Design the first segment of a prosthetic middle finger. Datum: knuckle centre; Y along the finger, Z to its back, X to the thumb.

Both joints are elastic strips with hollow beads, pushed in sideways by hand; they must not creep out.
- Knuckle strip: 13 mm wide, 5.8 mm bead at (Y7.4,Z1.3), 2.4 mm web rising 4° forwards, free up to 4 mm from the centre.
- Front joint, centre Y43: 11 mm wide, 5 mm bead at (Y37.6,Z1.2), 2 mm web falling 6° forwards, free up to 2.6 mm.

At full curl the gripping-side end faces lean 44° forwards from the knuckle and 51° back from the front joint. A 0.8 mm cord runs from (Y8.5,Z−8.4) to (Y37.3,Z−4.3), pulling up to 59 N. A 12 x 9 x 1.5 mm pad is glued underneath. The palm's recess is 23.7 mm wide; the next segment is about 19.5 wide and 20 high. Indoors, 0 to 40 °C. Fifty a year.

Two soft strips have to stay put in a rigid piece, so the seats decide the shape. At fifty a year it is printed, in PLA, which is stiff and fine for indoor use.

Each seat is a keyhole 0.1 mm tighter than its bead and 0.5 mm longer than the strip. One end is closed. In the mouth stands a 0.8 mm catch: the hollow bead flattens up its 30° ramp and springs out behind the square inner face, so the strip is held by shape and not only by friction. The rear seat opens toward the thumb, the front one away from it. Beyond the grip the slots flare at 20°, which lets the webs bend.

The body is a rounded oval that tapers from about 20.5 x 25 to 19.5 x 20 mm, to meet the next segment. Its gripping side is bevelled at 44° and 51° for the curl. The cord has a straight 2.2 mm bore. The pad's flat seat is sunk 0.8 mm, and its ends slope at 45° to print without support.

The model, in CadQuery:

```python
"""Middle base."""

import math
import cadquery as cq

bends = (24, 30)  # curl of each joint as drawn; the first is twice the angle between the base hinge and the base segment
length = 43
widths = (20.5, 19.5)  # at each joint
heights = (25, 20)
travel = (80, 90)  # whole range of each joint
back = 0.2  # the share of that range that the cord has already wound in; the hinges spring open by it

SEGMENT_FULLNESS = 2.5  # 2 would be an ellipse
SWELL = [(0, 0.9), (0.04, 0.97), (0.11, 1), (0.25, 0.99), (0.45, 0.97), (0.65, 1.01), (0.8, 1.04), (0.9, 1.03), (0.96, 0.99), (1, 0.92)]
ROOT_DROP = 2  # a base segment's middle lies this far below its hinge
BEVEL_GAP = 0.3  # left between a palm-side bevel and the hinge's middle plane
CORD_BORE = 2.2
BASE_CORD_ARM, CORD_ARM = 0.4, 0.28  # shares of the joint's height

# reach: from the middle to a bead's centre
# free: from the middle to where the slot grips the web
# face: from the middle to a segment's end face
BASE_HINGE = dict(width=13, bead=5.8, reach=7.5, web=2.4, free=4, face=3)
JOINT_HINGE = dict(width=11, bead=5, reach=5.5, web=2, free=2.6, face=0.8)
BEAD_GRIP = 0.1
SLOT_PLAY = 0.25
SLOT_FLARE = 20
CATCH_H, CATCH_LAND, CATCH_RAMP = 0.8, 0.4, 30

PAD_WIDTH, PAD_FLAT = 9, 12
PAD_CORNER, PAD_SINK = 2, 0.8


def tan(degrees):
    return math.tan(math.radians(degrees))


def tilt(angle, y=0, z=0):
    """A place at y and z, turned about X."""
    return cq.Location((0, y, z), (1, 0, 0), angle)


def spot(place, x=0, y=0, z=0):
    return cq.Vector(*(place * cq.Location((x, y, z))).toTuple()[0])


def preload(k):
    """How far hinge k is bent as drawn; with the cord paid out, the joint opens by this."""
    return travel[k] * back


def curl(k):
    """How much further joint k curls."""
    return travel[k] - preload(k)


def slot_frame(hinge, k, side):
    """The slot before (-1) or beyond (1) hinge k, in that hinge's frame, turned about the middle of its grip so that the hinge is straight when the digit is open."""
    middle = side * (hinge["free"] + hinge["reach"]) / 2
    return tilt(-side * preload(k) / 2, middle) * cq.Location((0, -middle, 0))


def cord_mouth(arm, k, side):
    """Where the cord's bore opens in the bevel before (-1) or beyond (1) hinge k, in that hinge's frame."""
    return 0, side * (BEVEL_GAP + arm * tan(curl(k) / 2)), -arm


def oval(y, z, width, height):
    """A closed superellipse across the segment."""
    n = SEGMENT_FULLNESS
    turns = [math.radians(15 * i - 90) for i in range(24)]
    radii = [(abs(math.cos(t)) ** n + abs(math.sin(t)) ** n) ** (-1 / n) for t in turns]
    points = [(width / 2 * r * math.cos(t), height / 2 * r * math.sin(t)) for t, r in zip(turns, radii)]
    return (
        cq.Workplane("XZ", origin=(0, y, z))
        .spline(points, periodic=True, parameters=list(range(25)), makeWire=True)
        .val()
    )


def flared_slot(hinge, side):
    """The corners of a slot that grips from the free web to its end; its mouth flares so that the web bends freely."""
    half = hinge["web"] / 2
    flare = half + (hinge["free"] + hinge["face"]) * tan(SLOT_FLARE)
    edge = [(side * hinge["reach"], half), (side * hinge["free"], half), (-side * hinge["face"], flare)]
    return edge + [(y, -z) for y, z in reversed(edge)]


def keyhole(hinge, side):
    """The room for a bead and its half of the web: closed toward -side, open toward side, where the catch stands behind the hinge's end."""
    bead_radius = (hinge["bead"] - BEAD_GRIP) / 2
    end, rim = hinge["width"] / 2 + SLOT_PLAY, hinge["reach"] + bead_radius
    catch = [
        (end, rim + 1),
        (end, rim - CATCH_H),
        (end + CATCH_LAND, rim - CATCH_H),
        (end + CATCH_LAND + (CATCH_H + 1) / tan(CATCH_RAMP), rim + 1),
    ]
    room = (
        cq.Workplane("YZ", origin=(-side * end, 0, 0))
        .polyline(flared_slot(hinge, side))
        .close()
        .extrude(side * 30)
        .moveTo(side * hinge["reach"], 0)
        .circle(bead_radius)
        .extrude(side * 30)
    )
    stop = (
        cq.Workplane("XY")
        .polyline([(side * x, side * y) for x, y in catch])
        .close()
        .extrude(hinge["bead"], both=True)
    )
    return room.cut(stop).val()


def bevel(angle, side):
    """What a segment loses on its palm side, so that the joint can curl through its travel."""
    return (
        cq.Workplane("YZ")
        .polyline([(-side * 10, 0), (side * BEVEL_GAP, 0), (side * (BEVEL_GAP + 20 * tan(angle / 2)), -20), (-side * 10, -20)])
        .close()
        .extrude(20, both=True)
        .val()
    )


def segment_sections():
    """The y, middle z, width and height of each section."""
    start, end = BASE_HINGE["face"], length - JOINT_HINGE["face"]
    sections = []
    for t, swell in SWELL:
        width, height = ((sizes[0] + (sizes[1] - sizes[0]) * t) * swell for sizes in (widths, heights))
        sections.append((start + (end - start) * t, -ROOT_DROP * (1 - t), width, height))
    return sections


def underside(y):
    """The z of a segment's palm side, y along it."""
    points = [(at, z - height / 2) for at, z, _, height in segment_sections()]
    a, b = next((a, b) for a, b in zip(points, points[1:]) if b[0] >= y)
    return a[1] + (b[1] - a[1]) * (y - a[0]) / (b[0] - a[0])


def pad_frame():
    """The pad, in the segment's frame; it lies midway between the two bevels."""
    rear_bevel, front_bevel = (
        -underside(length * share) * tan((curl(j) + bends[j]) / 2) for j, share in ((0, 0.35), (1, 0.7))
    )
    y = (rear_bevel + length - front_bevel + PAD_FLAT) / 2
    rear_z, front_z = underside(y - PAD_FLAT), underside(y)
    return tilt(math.degrees(math.atan2(front_z - rear_z, PAD_FLAT)), y, front_z + PAD_SINK)


rear = tilt(bends[0] / 2)
front = tilt(-bends[1] / 2, length)
pad_place = pad_frame()

# A layer in the pad's outline. The glued face is z = 0.
pad_layer = (
    cq.Workplane("XY", origin=(0, -PAD_FLAT / 2, -0.5))
    .rect(PAD_WIDTH, PAD_FLAT)
    .extrude(3.5)
    .edges("|Z")
    .fillet(PAD_CORNER)
)

# What the segment loses to seat its pad; the ends slope, to print without support.
pad_start, pad_end = -PAD_FLAT - SLOT_PLAY, SLOT_PLAY
pad_room = (
    cq.Workplane("YZ")
    .polyline([(pad_start, 0), (pad_end, 0), (pad_end + 5, -5), (pad_end + 5, -6), (pad_start - 6, -6)])
    .close()
    .extrude(15, both=True)
)

cord_in = spot(rear, *cord_mouth(BASE_CORD_ARM * heights[0], 0, 1))
cord_out = spot(front, *cord_mouth(CORD_ARM * heights[1], 1, -1))
along = (cord_out - cord_in).normalized()
bore = cq.Solid.makeCylinder(CORD_BORE / 2, (cord_out - cord_in).Length + 6, cord_in - along * 3, along)

result = (
    cq.Workplane(obj=cq.Solid.makeLoft([oval(*section) for section in segment_sections()]))
    .union(cq.Workplane(obj=pad_layer.val().moved(pad_place)))
    .cut(pad_room.val().moved(pad_place))
    .cut(bevel(curl(0), 1).moved(rear))
    .cut(keyhole(BASE_HINGE, 1).moved(rear * slot_frame(BASE_HINGE, 0, 1)))
    .cut(bevel(curl(1), -1).moved(front))
    .cut(keyhole(JOINT_HINGE, -1).moved(front * slot_frame(JOINT_HINGE, 1, -1)))
    .cut(bore)
)
```
